Background: a cable drum's 12 mm shaft runs in two sealed ball bearings, each carried by an upright 3 mm plate. The same housing should serve both ends.

Requirements:
1. Hold a 6001 bearing, 12 x 28 x 8 mm, with its inboard face flush with the plate's drum side.
2. Locate in the plate's 34.2 mm hole from outboard.
3. Take four M4 screws from the drum side, on a 45 mm circle at 45° to the level.
4. On the same circle, at 0° and 180°, take two M4 pins from outboard, which stop a slip ring from turning.
5. Stop the bearing from moving outboard, yet clear its inner ring (17.1 mm) and an 18 mm washer that turns with it.
6. Carry 200 N radially, at up to 30 rpm, in spray.
7. Suit 20 pieces a year.

Everything here is round about one axis, so I turn it from 6061-T6 bar. The 34 mm pilot and the bearing seat are cut in one chucking, which keeps the bearing true to the plate's hole.

The seat is 27.99 mm and 8 mm deep, a light press on the 28 mm ring. It begins at the pilot's end, so the bearing lies flush with the drum side. Behind it a 3 mm lip with a 23 mm eye stops the outer ring and leaves 2.5 mm round the turning washer.

The flange is 54 mm across and 8 mm thick behind the plate. All six M4 threads run through it, two diameters long, so screws enter from one side and pins from the other. That makes both ends alike; one end just leaves two threads empty.

The part is anodised against spray, with a film of 10 µm. Half of that grows outward on each wall and closes the seat by 0.01 mm, which would double the press on the ring; so I turn the seat to 28.00 mm, and 27.99 mm is its finished size. 200 N is small for the bearing and the seat.

The part in CadQuery (millimetres):

```python
"""Bearing housing."""

from math import cos, radians, sin
import cadquery as cq

CHEEK_T = 3
BEARING_W = 8
BEARING_SEAT = 27.99  # K7
HOUSING_D = 54
HOUSING_L = 11
HOUSING_PILOT = 34
HOUSING_EYE = 23  # clears the inner ring
HOUSING_R = 22.5  # pitch radius of its screws
SIDES = (-1, 1)


def polar(r, angle):
    return r * cos(radians(angle)), r * sin(radians(angle))


HOUSING_SCREWS = [polar(HOUSING_R, 45 + 90 * k) for k in range(4)]
TORQUE_PINS = [(s * HOUSING_R, 0) for s in SIDES]
HOUSING_TAPS = HOUSING_SCREWS + TORQUE_PINS

pilot, r, seat = HOUSING_PILOT / 2, HOUSING_D / 2, BEARING_SEAT / 2
housing = (
    cq.Workplane("XZ")
    .polyline([
        (pilot - 0.5, 0), (pilot, 0.5), (pilot, CHEEK_T), (r, CHEEK_T),
        (r, HOUSING_L - 1), (r - 1, HOUSING_L), (HOUSING_EYE / 2, HOUSING_L),
        (HOUSING_EYE / 2, BEARING_W), (seat, BEARING_W), (seat, 0.5), (seat + 0.5, 0),
    ])
    .close()
    .revolve(360, (0, 0, 0), (0, 1, 0))
    .faces(">Z")
    .workplane(origin=(0, 0, 0))
    .pushPoints(HOUSING_TAPS)
    .hole(4)
)

result = housing
```
